The roof of a robot gantry has two parallel side beams. This beam spans between them, and the robot's seats hang on some of its copies.

- Side beams: 150 mm square, of steel, centre lines 2,500 mm apart. The beam is joined for good between their facing sides, flush above and below.
- Worst load: half of a 123 kg robot with payload plus 800 N of vertical shaking, together 1.4 kN at mid-span.
- It may bend at most 0.3 mm under that load, taken as simply supported.
- Steel seat plates and shorter beams are joined to it, so it needs flat sides.
- Both ends butt against the side beams' closed faces. Dry indoor air.
- Needed: 160 a year.

Stiffness decides the section. A 150 × 150 × 6 square tube has about 11.5 million mm⁴, so 1.4 kN at mid-span bends it 1,400 × 2,350³/(48 × 210,000 × 11.5 million) = 0.16 mm. A 100 mm tube of the same wall would give over 0.5 mm. The 150 mm depth also lies flush with the side beams and offers flat sides for the seats.

The length is 2,500 − 150 = 2,350 mm, sawn square from S235 stock, which welds without special care. The end edges are dressed by 0.5 mm for hands and paint.

Welding seals both ends, so a 6 mm hole, 100 mm from one end, lets the hot air out. Otherwise it would blow through the last of the weld.

The part in CadQuery (millimetres):

```python
"""Cross beam."""

import cadquery as cq

SPAN = 2500
TUBE, TUBE_WALL = 150, 6
DRESSED = 0.5  # cut edges are ground off before welding, for the hand and the paint
VENT_HOLE, VENT_AT = 6, 100  # lets the hot air out of a welded tube


def dress(body):
    """Breaks the cut edges at both ends along z."""
    return body.faces("<Z or >Z").edges().chamfer(DRESSED)


def square_tube(side, wall, length):
    bore_side = side - 2 * wall
    bore = cq.Workplane("XY").rect(bore_side, bore_side).extrude(length).edges("|Z").fillet(wall)
    vent = (
        cq.Workplane("YZ", origin=(side / 2, 0, length - VENT_AT))
        .circle(VENT_HOLE / 2)
        .extrude(-wall)
    )
    return (
        cq.Workplane("XY")
        .rect(side, side)
        .extrude(length)
        .edges("|Z")
        .fillet(2 * wall)
        .cut(bore)
        .cut(vent)
    )


length = SPAN - TUBE

result = dress(square_tube(TUBE, TUBE_WALL, length))
```
